- Front cladding of the column beside a cabinet's glass door, round a drawer front and a touch screen.
- Datum: lower left corner of its face. The column is 372 mm wide and 1278.5 mm high.
- Drawer front: from 39.5 to 367 mm across and 3 to 586 high, upper left corner of radius 50. A gap of 2 mm is wanted.
- Screen: 110 x 192 mm, corner radius 5, centred at 183 across and 929 high.
- Left post: M5 fixings 50 mm behind the face, at heights 22, 172, 322, 472, 772, 922 and 1072, and a door switch at 1211 and 1233.
- Right post: the same depth, at 730 and 1180. Top rail: the same depth, at 82 and 312 across.
- Rails to clear, both from 35 to 65 mm behind the face: the top rail, 1247 to 1277 high, runs on past both edges of the panel; the rail above the drawer, 617 to 647 high, runs from the left post to the right one.
- The door's latch tongue, 3 mm thick, swings in from the left 20 mm behind the face, at height 642, and must catch on this panel.
- Hidden screws, through whose seats the panel is earthed to the frame; 24 a year.

The drawer front takes most of the lower half and leaves a strip only 37.5 mm wide on the left. Flat, that strip would flex whenever the door is pulled. A 62 mm flange along it makes a stiff angle, and the seven screws into the post hold it.

All fixings lie 50 mm behind the face, so the flanges at left, top and right share that depth of 62 mm, with 12 mm beyond the holes' centres. The left flange is notched round the top rail, and the right one runs only between the two rails. No screw shows from the front.

The latch needs no separate keeper. A slot of 9 x 90 mm in the left flange lets the tongue swing in and catch behind the sheet.

The screen's opening is 111 x 193 mm, half a millimetre larger all round. The drawer's corner is cut at radius 52, which keeps its 2 mm gap even round the bend.

Laser cutting makes every opening in the flat 1.5 mm 5052-H32 sheet before folding. Powder coating follows, with the screw seats masked to keep the earth bond.

The part in build123d (millimetres):

```python
"""Column panel. x runs from the cabinet's middle, y inward from the panel's face and z up from the floor; the brief's datum is at (258, 0, 720)."""

import math
from build123d import *

X, Y, Z = Vector(1, 0, 0), Vector(0, 1, 0), Vector(0, 0, 1)
CUT = Mode.SUBTRACT
CLEAR = {2: 2.4, 2.5: 2.9, 3: 3.4, 4: 4.5, 5: 5.5, 6: 6.6}  # clearance holes by thread
WIDTH, DEPTH, HEIGHT = 1500, 1200, 2000
SIDE_X, FACE_Y = WIDTH / 2, -DEPTH / 2
SILL_Z = 720
THIN = 1.5
THICK = 2
SKIN_TOP = HEIGHT - THIN
DEEP_LIP = 62
CORNER = 120
CORNER_X = SIDE_X - CORNER
COLUMN_X = 258
HATCH_X, HATCH_TOP, HATCH_R, HATCH_GAP = (297.5, 625), 1306, 50, 2
SCREEN = (110, 192)
SCREEN_AT = (441, 1649)
SCREEN_R = 5
COLUMN_LIP_Z = (1385, 1966)
LATCH_AT = (186, 1362)
LATCH_CAM_Y = 20
GUARD_SCREWS = 22
PROFILE = 30
HALF = PROFILE / 2
FRONT_Y = -550
HATCH_RAIL_Z = 1352
TOP_Z = SKIN_TOP - THIN - HALF
COLUMN_SCREWS_X = (340, 570)
CORNER_SCREWS_Z = (250, 600, 1000, 1450, 1900)
JAMB_SCREWS_Z, DOOR_SWITCH_Z = [z for z in range(742, 1800, 150) if abs(z - HATCH_RAIL_Z) > PROFILE], 1942


def both(size):
    return (-size / 2, size / 2)


def block(x, y, z, mode=Mode.ADD):
    with Locations((sum(x) / 2, sum(y) / 2, sum(z) / 2)):
        Box(*(abs(b - a) for a, b in (x, y, z)), mode=mode)


def rounds(points, way, d, length, mode=Mode.ADD):
    with Locations(*(Plane(origin=point, z_dir=way) for point in points)):
        Cylinder(d / 2, length, align=(Align.CENTER, Align.CENTER, Align.MIN), mode=mode)


def holes(points, way, d, depth):
    rounds(points, way, d, depth, CUT)


def pad(plane, size, amount, r=0, at=(0, 0), mode=Mode.ADD):
    """A rectangle with round corners, extruded from a plane."""
    with BuildSketch(plane) as sketch:
        with Locations(at):
            RectangleRounded(*size[:2], r) if r else Rectangle(*size[:2])
    extrude(sketch.sketch, amount=amount, dir=plane.z_dir, mode=mode)


def outline(plane, points, amount, mode=Mode.ADD):
    """A polygon, extruded from a plane; a point's third number is its corner radius."""
    with BuildSketch(plane) as sketch:
        Polygon(*(point[:2] for point in points), align=None)
        for u, v, r in (point for point in points if len(point) > 2):
            fillet(sketch.vertices().sort_by_distance((u, v, 0))[0], r)
    extrude(sketch.sketch, amount=amount, dir=plane.z_dir, mode=mode)


def flange(a, b, out, turn, depth, t, relief=(0, 0), angle=90, r=None):
    """Folds a sheet's edge from a to b (on its outer face) toward turn. out points off the sheet; relief: slots at a and b."""
    a, b, r, bent = Vector(a), Vector(b), r or t, math.radians(angle)
    if (b - a).dot(out.cross(turn)) < 0:
        a, b, relief = b, a, relief[::-1]
    plane, length, back = Plane(a, x_dir=out, z_dir=out.cross(turn)), (b - a).length, (r + t) * math.tan(bent / 2)
    outline(plane, [(-back, 0), (0, 0), (0, t), (-back, t)], length, CUT)
    for start, width in ((-relief[0], relief[0]), (length, relief[1])):
        if width:
            outline(plane.offset(start), [(-back - 1, 0), (0, 0), (0, t), (-back - 1, t)], width, CUT)
    arc = lambda radius, part: (-back + radius * math.sin(bent * part), r + t - radius * math.cos(bent * part))
    tip = lambda radius: (arc(radius, 1)[0] + (depth - back) * math.cos(bent), arc(radius, 1)[1] + (depth - back) * math.sin(bent))
    with BuildSketch(plane) as section:
        with BuildLine():
            ThreePointArc(arc(r + t, 0), arc(r + t, 0.5), arc(r + t, 1))
            Polyline(arc(r + t, 1), tip(r + t), tip(r), arc(r, 1))
            ThreePointArc(arc(r, 1), arc(r, 0.5), arc(r, 0))
            Line(arc(r, 0), arc(r + t, 0))
        make_face()
    extrude(section.sketch, amount=length, dir=plane.z_dir)


FACE = Plane((0, 0, 0), x_dir=Z, z_dir=Y)  # a front panel's outer face, seen from the front: u up, v to the right
SLOT_IN = FRONT_Y - FACE_Y  # from a front panel's face to the slot behind it
DOOR_SWITCH_SCREWS = [DOOR_SWITCH_Z + z for z in both(GUARD_SCREWS)]

right, notch, foot = CORNER_X, 2 * THIN + 1, SILL_Z
jamb, lintel = HATCH_X[0] - HATCH_GAP, HATCH_TOP + HATCH_GAP
with BuildPart() as panel:
    outline(FACE, [(foot, COLUMN_X), (SKIN_TOP, COLUMN_X), (SKIN_TOP, right), (lintel, right), (lintel, jamb, HATCH_R + HATCH_GAP), (foot, jamb)], THIN)
    flange((COLUMN_X, 0, foot), (COLUMN_X, 0, SKIN_TOP - notch), -X, Y, DEEP_LIP, THIN, (0, notch))
    flange((COLUMN_X + notch, 0, SKIN_TOP), (right - notch, 0, SKIN_TOP), Z, Y, DEEP_LIP, THIN, (notch, notch))
    flange((right, 0, COLUMN_LIP_Z[0]), (right, 0, COLUMN_LIP_Z[1]), X, Y, DEEP_LIP, THIN, (THICK, THICK))
    block((COLUMN_X, COLUMN_X + THIN), (SLOT_IN - HALF - 1, DEEP_LIP), (TOP_Z - HALF - 1, SKIN_TOP), CUT)
    pad(FACE, (SCREEN[1] + 1, SCREEN[0] + 1), THIN, SCREEN_R + 0.5, SCREEN_AT[::-1], CUT)
    pad(Plane.YZ.offset(COLUMN_X), (9, 90), THIN, 2, (LATCH_CAM_Y + 4, LATCH_AT[1]), CUT)  # keep for the latch's cam
    holes([(COLUMN_X, SLOT_IN, z) for z in JAMB_SCREWS_Z + DOOR_SWITCH_SCREWS], X, CLEAR[6], THIN)
    holes([(right, SLOT_IN, z) for z in CORNER_SCREWS_Z if z > COLUMN_LIP_Z[0]], -X, CLEAR[6], THIN)
    holes([(x, SLOT_IN, SKIN_TOP) for x in COLUMN_SCREWS_X], -Z, CLEAR[6], THIN)

result = panel.part
```
